A shaft-mounted gearmotor drives a rail shuttle, and this pin stops its housing from turning. All distances run outward from the car's centreline. A chassis bulkhead, an upright plate square to the rails, extends from 330 to 497 mm. A side cover follows, up to 500 mm, with a 32 mm hole around the pin's axis that must not be touched. The gearmotor's arm holds a rubber bush with a 20 mm bore, which lies between 528 and 548 mm and must stay free to slide. Its axis is parallel to the bulkhead's face and 12.7 mm from it. Braking and the motor's weight together load the bush with 1.5 kN, in either direction. Forty are needed annually, for indoor use.

A round bar 25.4 mm across just touches the bulkhead when its axis is 12.7 mm away, so it can be welded along the plate with no bracket. I use bright S355 bar, 142 mm long, of which 87 mm lies against the bulkhead.

The rest is a short cantilever. From the bulkhead's edge to the bush's middle is 41 mm: 1500 N × 41 mm / 1609 mm³ = 38 MPa. The bar passes the cover's hole with 3.3 mm all round.

The outer 26 mm is turned down to 19.94 mm, a sliding fit in the bush, and chamfered at the tip so that the arm can be pushed on. A short taper leads from the seat to the full bar. The seat is masked when the chassis is coated, because paint would take up the 0.06 mm of clearance.

The model, in CadQuery:

```python
"""Torque pin. Welded along the rear bulkhead, it passes the panel without touching it. The arm's bush floats on its end.
z runs outward from the pin's inner end, which lies 410 from the car's centreline."""

import cadquery as cq

BUSH_BORE = 20
PIN_D = 25.4
PIN_YS = (-410, -552)
PIN_SEAT_L = 26
PIN_FIT = 0.06


def spin(*points):
    """A half section (radius, z), revolved about z."""
    return cq.Workplane("XZ").polyline(points).close().revolve(360, (0, 0, 0), (0, 1, 0))


PIN_L = PIN_YS[0] - PIN_YS[1]

bar, seat, shoulder = PIN_D / 2, (BUSH_BORE - PIN_FIT) / 2, PIN_L - PIN_SEAT_L
pin = spin((0, 0), (bar, 0), (bar, shoulder - 1.5), (seat, shoulder + 1.5), (seat, PIN_L - 1), (seat - 1, PIN_L), (0, PIN_L))

result = pin
```
